This plate carries the inner ends of one side's drive in a small crawler: a gearmotor, four idler pins and two axle bearings. We need 120 a year.

Datum: the face toward the gears, midway between the axles; u runs along the row, v up.
- Axles at u = ±80, each in a 6 × 13 × 5 bearing flush with the face. A 7.8 mm washer must reach its inner ring from behind.
- Idler pins at u = -52, -4, 24 and 52, with 4.04 mm roots held by their fit alone.
- Motor behind the plate at u = -28: 7 mm boss, 2 mm high; two M2.5 threads at v = ±7.5; shaft 8 mm long from its mounting face. Its 21.6 mm pinion runs from 0.25 to 5.25 mm above the datum face.
- Support: four 6 mm pillars, tapped M3, at u = ±66, v = ±12.2.

Each idler pin loads it with up to 60 N, each bearing with about as much. The cavity is 31 mm high and 183 mm long, greased and dry.

Everything here depends on hole positions, so I mill the plate from 6061 and bore the whole row from one face.

Two thicknesses are needed. The bearings want 5.15 mm deep seats with a lip behind, so the ends are 6 mm thick. The motor's shaft is only 8 mm long: through 6 mm of plate it would reach just 2 mm past the face. The middle 140 mm is therefore 3 mm thick, which leaves 4.75 mm of shaft in the pinion and still covers the 2 mm boss.

The bearing seats are 13.01 mm, a slip fit, with an 11 mm opening behind that passes the washer. The pin holes are 4.00 mm, so the 4.04 mm roots press in.

The motor's screws lie under the pinion, which clears the face by 0.25 mm, so their holes are countersunk. At 180 × 30.4 mm the plate clears the cavity by 0.3 mm above and below.

The model, in OpenSCAD:

```openscad
// Gear plate. Carries motor, idler pins and inner bearings. Z = 0 is the face toward the gears.

$fn = 96;
eps = 0.01;

CLEAR = [[2, 2.4], [2.5, 2.9], [3, 3.4], [4, 4.5]];
SUNK_HEAD = 2.24;  // ISO 10642: head diameter over thread diameter
LEAD_IN = 0.3;
PLAY = 0.04;
WHEELBASE = 160;
CHASSIS_H = 49;
MODULE = 0.8;
GEAR_TEETH = 35;
PINION_TEETH = 25;
GEAR_STEP = MODULE * GEAR_TEETH;
PINION_STEP = MODULE * (GEAR_TEETH + PINION_TEETH) / 2;
AXLES_U = [-WHEELBASE / 2, WHEELBASE / 2];
MOTOR_U = AXLES_U[0] + GEAR_STEP + PINION_STEP;
IDLERS_U = [MOTOR_U - PINION_STEP, for (k = [0:2]) MOTOR_U + PINION_STEP + k * GEAR_STEP];
PILLARS = [for (u = [-66, 66], v = [-12.2, 12.2]) [u, v]];
GEAR_PLATE = [180, 30.4];
GEAR_PLATE_R = 6;
GEAR_PLATE_T = 6;
GEAR_WEB_T = 3;
GEAR_WEB_L = 140;
PIN_D = 4;
MOTOR_BOSS = 7;
MOTOR_HOLES = 15;
BEARING_D = 13;
BEARING_W = 5;
BEARING_RELIEF = 11;
END_FLOAT = 0.3;  // along each axle, shared by this bearing and a second one between gear and wheel: half of it is in this seat, whose depth holds +-0.05
BEARING_SEAT = BEARING_D + 0.01;  // H7
BEARING_DEPTH = BEARING_W + END_FLOAT / 2;

// A 90 degree cone that widens from d by h on each side, up to Z = 0.
module flare(d, h) {
    translate([0, 0, -h])
        cylinder(h = h + eps, r1 = d / 2, r2 = d / 2 + h + eps);
}

// The lead-in of a hole.
module mouth(d) {
    flare(d, LEAD_IN);
}

// A bore with its lead-in, down from Z = 0.
module seat(d, depth) {
    cut(d, depth);
    mouth(d);
}

// A hole for an ISO 10642 screw.
module countersunk(d, depth) {
    cut(lookup(d, CLEAR), depth);
    flare(d, (SUNK_HEAD - 1) * d / 2);
}

// A plain hole, down from Z = 0.
module cut(d, depth) {
    translate([0, 0, -depth])
        cylinder(h = depth + eps, d = d);
}

difference() {
    translate([0, 0, -GEAR_PLATE_T])
        linear_extrude(GEAR_PLATE_T)
            offset(r = GEAR_PLATE_R)
                square([GEAR_PLATE[0] - 2 * GEAR_PLATE_R, GEAR_PLATE[1] - 2 * GEAR_PLATE_R], center = true);

    translate([-GEAR_WEB_L / 2, -CHASSIS_H / 2, -GEAR_WEB_T - GEAR_PLATE_T])
        cube([GEAR_WEB_L, CHASSIS_H, GEAR_PLATE_T]);

    for (u = AXLES_U)
        translate([u, 0, 0]) {
            seat(BEARING_SEAT, BEARING_DEPTH);
            cut(BEARING_RELIEF, GEAR_PLATE_T + eps);
        }

    for (u = IDLERS_U)
        translate([u, 0, 0])
            seat(PIN_D, GEAR_WEB_T + eps);

    for (p = PILLARS)
        translate(p)
            cut(lookup(3, CLEAR), GEAR_WEB_T + eps);

    translate([MOTOR_U, 0, -GEAR_WEB_T])
        rotate([180, 0, 0])
            seat(MOTOR_BOSS + PLAY, GEAR_WEB_T + eps);

    for (v = [-MOTOR_HOLES / 2, MOTOR_HOLES / 2])
        translate([MOTOR_U, v, 0])
            countersunk(2.5, GEAR_WEB_T + eps);
}
```
